Between the battery and the circuit board of a small toy quadcopter there is a 1.4 mm gap, and this part has to fill it, holding the battery still and keeping soldered parts off its soft foil. The filled pouch is 15 mm long and 16 mm wide, and its long upper edges are rounded to 2.9 mm, so only the middle 10.2 mm of its width is flat. The pouch swells a little with age, the board must still lift off for repair, and 200,000 pads are needed a year.

A hard spacer would press on the pouch as it swells, so I use soft foam, 2 mm thick. In the 1.4 mm gap it is squeezed by 0.6 mm, or 30%. That is enough to hold the cell, and the foam can still give.

The pad is 15 mm long, to cover the pouch's whole length, and 13 mm wide. It overhangs the flat by 1.4 mm on each side. There the rounded edge has dropped only about 0.4 mm, so the foam still touches both faces. Wider foam would soon hang free.

It is cut from adhesive strip with a steel-rule die, and the 1 mm corner radii leave no sharp points to peel. Only the face toward the cell is sticky. The pad stays in place during assembly, and the board comes away clean.

The model, in build123d:

```python
"""Cell pad."""

from build123d import *

CELL_L = 17
SEAL_L = 2
POUCH_L = CELL_L - SEAL_L
PAD_L, PAD_W, PAD_T, PAD_CORNER = POUCH_L, 13, 2, 1  # soft foam over the pouch's whole length; the board squeezes it by 30%

with BuildPart() as pad:
    with BuildSketch():
        RectangleRounded(PAD_L, PAD_W, PAD_CORNER)
    extrude(amount=PAD_T)

result = pad.part
```
